Please design the turning core of a cable winder in a robot's wrist. It brings two flat cables, 1.6 × 8 mm, up from a motor, turns them out into a round chamber, and closes that chamber's open top.

Heights are from the seat on the motor, along the pivot axis. The seat has two pilot holes for 2.9 × 9.5 mm tapping screws at x = 1.4, ±8 mm, 8 mm deep. The cables rise with their flat sides facing the axis, centred at x = 7 and 9. The core passes a Ø27 steel bore from 3 to 22 mm, then a Ø26 hole in the chamber's floor. The chamber is Ø65, from 26.4 to 35 mm high; a fixed cover lies at 37.5 mm. A 5 mm pin port at x = 28 must be reachable from above when the wrist is straight.

The swing is ±120° at 360°/s, with only cable drag to carry. Quantity: 400 a year.

The cables have to turn out sideways under the lid, and a closed hole would mean threading both round a blind corner. I give the core a slot that is open along one side, and they are laid in. It is 3.8 mm wide for a stack of 3.6 mm, and the corner where they leave is rounded to 5.7 mm.

That width serves only where the cables rise. To turn out sideways each is folded over itself, so under the lid the two make four layers, 6.4 mm, and the slot alone would be 2.6 mm too narrow for them. So the wall outside the slot, from x = 10 mm outward, is cut away between heights 26.4 and 35 mm, and the fold stands out into the chamber.

The core is 25 mm across, which leaves 1 mm all round in the steel bore and 0.5 mm in the chamber's floor. A Ø64 lid, 1.2 mm thick, starts at height 35 and closes the chamber, still 1.3 mm below the cover. A 6 mm hole in it keeps the pin port open.

The screws go in from the top, down deep 6 mm holes, and clamp a 3.3 mm foot. That puts 6.2 mm of each screw into the seat.

Lid, slot and deep holes come out as one piece in sintered PA12, without a mould, printed on the lid's flat top.

CAD program (FreeCAD, mm):

```python
"""Lead drum. Its lid shuts the chamber. The bands are laid into its slot from the side, and are folded once under the lid.
It is drawn upside down: z = 0 is the lid's top, and the seat on the motor lies at z = 36.2."""

import math
import FreeCAD as App
import Part
from FreeCAD import Vector

ZERO_PORT = 5
CLEARANCE = {3: 3.4}
MOTOR_100 = dict(leads=(1.6, 1.6), band=8)  # its leads are flat bands
STUB_5 = dict(pcd=56, zero=0)
SADDLE = dict(top=23)  # it is tied on the motor, and carries the drum
DRUM_D, DRUM_FOOT, DRUM_SCREWS, RISERS, LEAD_OUT = 25, 3.3, (1.4, 8), (7, 9), 5.7  # where the two bands rise, and the corner that they leave by
CHAMBER = 32.5
CHAMBER_FLOOR = 49.4
CHAMBER_TOP = 58
CASSETTE_WALL = 1.2
CASSETTE_PLAY = 0.5
TAPPING = dict(head=(5.5, 2.4))  # ISO 7049


def polar(r, angle):
    return r * math.cos(math.radians(angle)), r * math.sin(math.radians(angle))


def rod(x, y, d, z0, z1):
    return Part.makeCylinder(d / 2, z1 - z0, Vector(x, y, z0))


BAND = MOTOR_100["leads"][0]

long, (inner, outer) = CHAMBER_TOP + CASSETTE_WALL - SADDLE["top"], RISERS
wall, half = inner - BAND / 2, MOTOR_100["band"] / 2 + 1
radius = DRUM_D / 2

# The rounded corner touches the slot's inner wall and the drum's outside
cx = wall - LEAD_OUT
cy = math.sqrt((radius - LEAD_OUT) ** 2 - cx ** 2)
angle = math.degrees(math.atan2(cy, cx))
mx, my = polar(LEAD_OUT, angle / 2)

slot_foot = Vector(wall, -half, 0)
round_start = Vector(wall, cy, 0)
round_middle = Vector(cx + mx, cy + my, 0)
round_end = Vector(*polar(radius, angle), 0)
lip_outside = Vector(math.sqrt(radius ** 2 - half ** 2), half, 0)
lip_inside = Vector(outer + 1, half, 0)
lip_foot = Vector(outer + 1, -half, 0)

core = Part.Wire([
    Part.LineSegment(slot_foot, round_start).toShape(),
    Part.Arc(round_start, round_middle, round_end).toShape(),
    Part.Arc(round_end, Vector(-radius, 0, 0), lip_outside).toShape(),
    Part.LineSegment(lip_outside, lip_inside).toShape(),
    Part.LineSegment(lip_inside, lip_foot).toShape(),
    Part.LineSegment(lip_foot, slot_foot).toShape(),
])
part = Part.Face(core).extrude(Vector(0, 0, long))

# Over the chamber's height the slot has no outer wall: the folded bands are four layers thick, and stand out
part = part.cut(Part.makeBox(DRUM_D, 2 * DRUM_D, CHAMBER_TOP + CASSETTE_WALL - CHAMBER_FLOOR, Vector(outer + 1, -DRUM_D, 0)))
part = part.fuse(rod(0, 0, 2 * (CHAMBER - CASSETTE_PLAY), 0, CASSETTE_WALL)).removeSplitter()

x, y = polar(STUB_5["pcd"] / 2, STUB_5["zero"])
part = part.cut(rod(x, y, ZERO_PORT + 1, 0, CASSETTE_WALL))

x, y = DRUM_SCREWS
for s in (1, -1):
    for d, deep in ((CLEARANCE[3], long), (TAPPING["head"][0] + 0.5, long - DRUM_FOOT)):
        part = part.cut(rod(x, s * y, d, 0, deep))

result = part.removeSplitter()
Part.show(result)
```
